This cover closes the electronics hub of a crop-spraying drone against rain and hose water, and carries the 4.3 kg battery, which presses with 127 N in a hard landing. Measured from the hub's centre at the arms' axes: the floor's top is at z = -25, an octagon of 360 x 450 mm with a 2 mm squeezed gasket, and M3 nuts at (±90.6, ±202.6) and (±162, ±118.9). Four 45 mm arms leave along x and y in soft foam collars of 28.2 mm radius, which seal when squeezed. A deck at z = 26.2 can take load at (±124, 26) and (0, 146), and electronics reach z = 46. The battery's underside lies at z = 70, with 20° conical seats 13.3 mm wide at (±152, 65), the right one lengthened by 1 mm each way, and M5 screws in their middles. The battery's socket stands on posts from the floor; its 15 x 34 mm nose passes the roof at (148, -62), and a 27 x 46 mm foam gasket round the nose seals against the roof's flat underside. 8 mm stems pass at (-150, -55) and (-110, -110). Four lamps with 6 mm stems face outward between the arms. It lives in sunlight; 500 a year.

Sun, rain and a large thin shell with many details point to injection-moulded ASA, 1.7 mm thick. The walls lean 3° so that the deep shell leaves its mould.

A flat roof of this size would sag under the battery. Three cross-shaped pillars therefore reach down to 0.3 mm above the deck at its three firm places, and ribs 20 mm deep join them under the roof. The load goes into the deck, and not round the rim.

Two cones, 13 mm at the root and 4 mm high, centre the battery and take its side loads. Each holds an M5 insert. Low fences beside the battery guide it on.

Eight lugs outside the rim take the M3 screws, so no screw pierces the sealed room. Their bosses land on the floor when the gasket is down to 2 mm, which stops overtightening. Arches of 26.5 mm radius squeeze the arms' collars. The lamps' holes lie across the mould's pull, so they are drilled in a jig.

The part in FreeCAD (millimetres):

```python
"""Hub cover."""

import math
import FreeCAD as App
import Part
from FreeCAD import Vector

CLEAR_M3 = 3.4
ROOT_R = 0.8  # the mouldings' inside corners, half a wall
HUB_X, HUB_Y, HUB_END, HUB_SIDE, HUB_CORNER = 180, 225, 65, 90, 25  # half sizes of the octagon and of its flats
DECK_T = 1.2
PLATE_Z = 25
COVER_Z, COVER_TOP, COVER_WALL, COVER_DRAFT, COVER_EDGE = -23, 70, 1.7, 3, 8
ARCH_R = 26.5
COLLAR_FOOT = 25.7
LUG_ALONG = 55
LUG_OUT = 5
LUG_W = 10
LUG_T = 3
PILLARS, PILLAR_W, ROOF_RIB_Y, ROOF_RIB_H = [(-124, 26), (124, 26), (0, 146)], 14, 102, 20  # they carry the battery to the deck's firm places
LAMP_Z = 46
LAMP_HOLE = 6.2
SOCKET_AT = (148, -62)
SOCKET_NOSE = (15, 34)
SOCKET_PLAY = 1
GNSS_AT = (-150, -55)
GNSS_HOLE = 8.2
BUTTON_AT, BUTTON_HOLE = (-110, -110), 8.2  # between two rotors' discs
BATTERY_Y = 65
SIDE_LUG_Y = 92
THUMB_X = 152
CONE_D = 13
CONE_ANGLE = 20
FENCE_Y, FENCE_H = SIDE_LUG_Y + 1.8, 4
Z_AXIS = Vector(0, 0, 1)


def rod(d, z0, z1, at=((0, 0),)):
    return [Part.makeCylinder(d / 2, z1 - z0, Vector(x, y, z0)) for x, y in at]


def slab(length, width, z0, z1, at=((0, 0),)):
    return [Part.makeBox(length, width, z1 - z0, Vector(x - length / 2, y - width / 2, z0)) for x, y in at]


def pin(d, root, tip, at=((0, 0),), draft=0.6):
    """Drafted bosses or cored holes, d across at the root."""
    ends = (d / 2, d / 2 - abs(tip - root) * math.tan(math.radians(draft)))
    r0, r1 = ends if tip > root else ends[::-1]
    return [Part.makeCone(r0, r1, abs(tip - root), Vector(x, y, min(root, tip))) for x, y in at]


def rib(length, width, root, tip, at=((0, 0),), draft=0.6):
    """Drafted blocks, of that size at the root."""
    tall = abs(tip - root)
    less = tall * math.tan(math.radians(draft))
    blocks = []
    for x, y in at:
        block = Part.makeWedge(-length / 2, 0, -width / 2, less - width / 2, less - length / 2,
                               length / 2, tall, width / 2, width / 2 - less, length / 2 - less)
        block.rotate(Vector(0, 0, 0), Vector(1, 0, 0), 90 if tip > root else -90)
        block.translate(Vector(x, y, root))
        blocks.append(block)
    return blocks


def corners(part, outside=False):
    """The sharp inside corners of a solid, or its outside ones: those of a room are the inside corners of the piece that it is cut from."""
    found = []
    for edge in part.Edges:
        faces = part.ancestorsOfType(edge, Part.Face)
        if len(faces) != 2:
            continue
        middle = edge.valueAt((edge.FirstParameter + edge.LastParameter) / 2)
        n0, n1 = [face.normalAt(*face.Surface.parameter(middle)) for face in faces]
        if n0.cross(n1).Length > 0.3:
            # a step out of one face lands in the material only at an inside corner
            inside = part.isInside(middle + (n0 - n1) * 0.01, 1e-6, False)
            if inside != outside:
                found.append(edge)
    return found


def outline(points, corner, inset, z):
    """An anticlockwise polygon at height z, its corners rounded and then all of it moved inwards."""
    arcs = []
    for i, (x, y) in enumerate(points):
        at = Vector(x, y, z)
        before = at - Vector(*points[i - 1], z)
        after = Vector(*points[(i + 1) % len(points)], z) - at
        turn = before.getAngle(after)
        before.normalize()
        after.normalize()
        centre = at + (after - before) * (corner / math.sin(turn))
        start = math.degrees(math.atan2(-before.x, before.y))
        arcs.append(Part.makeCircle(corner - inset, centre, Z_AXIS, start, start + math.degrees(turn)))
    edges = []
    for i, arc in enumerate(arcs):
        last = arcs[i - 1]
        edges += [Part.makeLine(last.valueAt(last.LastParameter), arc.valueAt(arc.FirstParameter)), arc]
    return Part.Wire(edges)


def drafted(points, corner, z0, z1, draft, edge=0, inset=0):
    """A solid that rises from a rounded polygon with draft, its top edge rounded."""
    less = (z1 - z0) * math.tan(math.radians(draft))
    solid = Part.makeLoft([outline(points, corner, inset, z0), outline(points, corner, inset + less, z1)], True, True)
    if edge:
        solid = solid.makeFillet(edge, [e for e in solid.Edges if e.CenterOfMass.z > z1 - 0.01])
    return solid


def quartered(points):
    """The whole outline from the points of its first quarter, anticlockwise."""
    half = points + [(-x, y) for x, y in points[::-1]]
    return half + [(-x, -y) for x, y in half]


HUB_CORNERS = quartered([(HUB_X, HUB_SIDE), (HUB_END, HUB_Y)])
COVER_SPRUE = (0, BATTERY_Y - FENCE_Y - 2)
THUMBS = [(-THUMB_X, BATTERY_Y), (THUMB_X, BATTERY_Y)]


def lug_places():
    """Two on the rim of each slanted face, x out of the face."""
    facing = math.degrees(math.atan2(HUB_X - HUB_END, HUB_Y - HUB_SIDE))
    places = []
    for i in (1, -1):
        for j in (1, -1):
            middle = Vector(i * (HUB_X + HUB_END) / 2, j * (HUB_Y + HUB_SIDE) / 2, 0)
            face = App.Placement(middle, App.Rotation(Z_AXIS, j * (facing if i > 0 else 180 - facing)))
            for along in (-LUG_ALONG, LUG_ALONG):
                places.append(face * App.Placement(Vector(0, along, 0), App.Rotation()))
    return places


def lug(place, width):
    x, y = LUG_OUT + width / 2, width / 2
    points = [tuple(place.multVec(Vector(i * x, j * y, 0)))[:2] for i, j in ((-1, -1), (1, -1), (1, 1), (-1, 1))]
    return drafted(points, width / 2 - 0.1, COVER_Z, COVER_Z + LUG_T, 1)


LUG_SCREWS = [tuple(place.multVec(Vector(LUG_OUT, 0, 0)))[:2] for place in lug_places()]


def lamp_places():
    """Middle of each slanted face of the cover, and the direction out of the face."""
    out = Vector(HUB_Y - HUB_SIDE, HUB_X - HUB_END, 0).normalize()
    lean = math.radians(COVER_DRAFT)
    middle = Vector((HUB_X + HUB_END) / 2, (HUB_Y + HUB_SIDE) / 2, LAMP_Z) - out * ((LAMP_Z - COVER_Z) * math.tan(lean))
    return [(Vector(i * middle.x, j * middle.y, LAMP_Z), Vector(i * out.x, j * out.y, math.tan(lean)).normalize())
            for i, j in ((1, -1), (1, 1), (-1, 1), (-1, -1))]


def cover_skin():
    skin = drafted(HUB_CORNERS, HUB_CORNER, COVER_Z, COVER_TOP, COVER_DRAFT, COVER_EDGE)
    fences = rib(180, 1.8, COVER_TOP - 1, COVER_TOP + FENCE_H, [(0, BATTERY_Y - FENCE_Y), (0, BATTERY_Y + FENCE_Y)], 3)  # fences for the battery
    sprue = pin(6, COVER_TOP - 1, COVER_TOP + FENCE_H, [COVER_SPRUE], 3)[0]
    sprue.rotate(Vector(*COVER_SPRUE, 0), Z_AXIS, 45)  # its seam lies inside the fence
    lugs = [lug(place, LUG_W) for place in lug_places()]
    skin = skin.fuse(fences + [sprue] + lugs).removeSplitter()
    # roots of the fences and the sprue, and the lugs' top edges on the wall
    skin = skin.makeFillet(ROOT_R, [e for e in corners(skin) if e.CenterOfMass.z > COVER_Z + LUG_T - 0.1])
    feet = pin(7.5, COVER_Z, -PLATE_Z, LUG_SCREWS, 1)  # they land on the floor when the gasket is squeezed by a third
    cones = pin(CONE_D, COVER_TOP, COVER_TOP + FENCE_H, THUMBS, CONE_ANGLE)
    skin = skin.fuse(feet + cones)
    inserts = rod(6, COVER_TOP + FENCE_H - 8, COVER_TOP + FENCE_H, THUMBS)  # M5 heat-set inserts
    inserts += pin(5.6, COVER_TOP + FENCE_H - 8, COVER_TOP - 6, THUMBS)
    return skin.cut(inserts)


def arch(r, x0, x1):
    """An arch along x, from x0 to x1."""
    points = [(-r - 1, -COLLAR_FOOT), (r + 1, -COLLAR_FOOT), (r - 1, r), (1 - r, r), (-r - 1, -COLLAR_FOOT)]
    prism = Part.Face(Part.makePolygon([Vector(x0, y, z) for y, z in points])).extrude(Vector(x1 - x0, 0, 0))
    return prism.makeFillet(r - 1, [e for e in prism.Edges if e.CenterOfMass.z > r - 0.1 and abs(e.CenterOfMass.y) > 1])


def cover_moulding():
    roof = COVER_TOP - COVER_WALL
    room = drafted(HUB_CORNERS, HUB_CORNER, COVER_Z, roof, COVER_DRAFT, COVER_EDGE - COVER_WALL, COVER_WALL)
    kept = pin(11, roof, COVER_TOP - 7.5, THUMBS, 1)
    for size in ((PILLAR_W, COVER_WALL), (COVER_WALL, PILLAR_W)):
        kept += rib(*size, roof, PLATE_Z + DECK_T + 0.3, PILLARS, 0.5)
    (side, front), (_, back) = PILLARS[1:]
    for size, at in (((2 * side, COVER_WALL), (0, front)), ((2 * HUB_X, 1.4), (0, ROOF_RIB_Y)), ((COVER_WALL, back - front), (0, (front + back) / 2))):
        kept += rib(*size, roof, roof - ROOF_RIB_H, [at], 0.5)
    kept += rib(HUB_X - THUMB_X, 1.4, roof, roof - 5, [(i * (HUB_X + THUMB_X) / 2, BATTERY_Y) for i in (-1, 1)], 0.5)  # gussets of the inserts' bosses
    kept += rib(1.4, ROOF_RIB_Y - BATTERY_Y, roof, roof - 5, [(x, (y + ROOF_RIB_Y) / 2) for x, y in THUMBS], 0.5)
    for piece in kept:
        room = room.cut(piece).removeSplitter()
    room = room.makeFillet(ROOT_R, [e for e in corners(room, True) if e.CenterOfMass.z > COVER_Z + 0.1])

    cover = cover_skin().cut(room)
    opening = arch(ARCH_R, HUB_X - 20, HUB_Y + 1)
    holes = [opening.rotated(Vector(0, 0, 0), Z_AXIS, angle) for angle in (0, 90, 180, 270)]  # arches for the arms
    holes += rod(CLEAR_M3, -PLATE_Z, COVER_Z + LUG_T, LUG_SCREWS)
    holes += rod(GNSS_HOLE, roof, COVER_TOP, [GNSS_AT])
    holes += rod(BUTTON_HOLE, roof, COVER_TOP, [BUTTON_AT])
    holes += slab(*[size + 2 * SOCKET_PLAY for size in SOCKET_NOSE], roof, COVER_TOP, [SOCKET_AT])
    return cover.cut(holes)


lamps = [Part.makeCylinder(LAMP_HOLE / 2, 10, at - out * 5, out) for at, out in lamp_places()]

result = cover_moulding().cut(lamps)
Part.show(result)
```
